A small welded steel figure of a bench-pressing lifter needs a support between its base plate and the bench.

- Base plate: top face 2 mm above the shelf.
- Bench: underside 62 mm above the shelf. It needs a flat seat at least 12 mm long, front to back.
- Thighs: two 8 mm threaded rods slope down and outwards across the support's upper side edges. These edges must lie 11 mm to each side of the centre line.

It carries at most a 50 N push: downwards, backwards on the bar 116 mm above the shelf, or outwards on either shin, down to the foot. The rest of the figure weighs 0.70 kg and the whole may not pass 0.9 kg, so keep this part under 100 g. It stands in a dry room, in full view, and must not trap gas when it is joined or water afterwards. We need 60 a year.

A solid block 22 x 25 x 60 mm would weigh 259 g, far over the 100 g allowed. A slice of 60 x 25 x 2 mm box tube weighs 54 g and needs only two saw cuts, so that is the part: S235 tube, sawn 22 mm long and tumbled.

The tube's 60 mm side stands upright and fills the height from 2 to 62 mm exactly. The 22 mm cut length puts the side edges 11 mm from the centre line, where the thighs lie. The open ends face sideways, so neither gas nor water is held.

The tube's corners have a 4 mm radius, which leaves 25 - 8 = 17 mm of flat seat on top. With 50 N in the middle of the top wall, the bending moment is 50 x 21/4 = 263 Nmm on 14.7 mm³, or 18 MPa.

The push on the bar is worse. Taken by the post alone, it bends each upright wall with 25 x 58/2 = 725 Nmm. Acting 114 mm above the base plate, it also loads each wall with up to 50 x 114/23 = 248 N, 3 mm outside the flat, which adds 744 Nmm at the corners. Together that is 1469/14.7 = 100 MPa, plus 248/44 = 6 MPa along the wall: 106 MPa, under the 235 MPa at which S235 yields.

A push on a foot, 44 mm in front of the post's middle, puts at most 25 + 50 x 44/23 = 121 N on the front wall, along its 22 mm width. Held at both ends, the wall bends with 121 x 58/2 = 3509 Nmm on 161 mm³, or 22 MPa at its sawn edges. There it pulls with 22 x 2 = 44 N on each mm of width. Acting 3 mm outside the flat, that bends each mm of the corner with 44 x 3 = 132 Nmm on 0.67 mm³, or about 200 MPa. This is the highest stress in the post. It is reached only at the sawn ends of the corners and stays under 235 MPa, but with little to spare.

CAD program (CadQuery, mm):

```python
"""Post. The origin is at its centre, 32 mm above the shelf; z is up."""

import cadquery as cq

POST_W, POST_H = 22, 60
POST_L, POST_WALL, POST_R = 25, 2, 4  # a slice of 60 x 25 box tube, open to the sides

bore = (
    cq.Workplane("XY")
    .box(POST_W, POST_L - 2 * POST_WALL, POST_H - 2 * POST_WALL)
    .edges("|X")
    .fillet(POST_R - POST_WALL)
)

post = (
    cq.Workplane("XY")
    .box(POST_W, POST_L, POST_H)
    .edges("|X")
    .fillet(POST_R)
    .cut(bore)
)

result = post
```
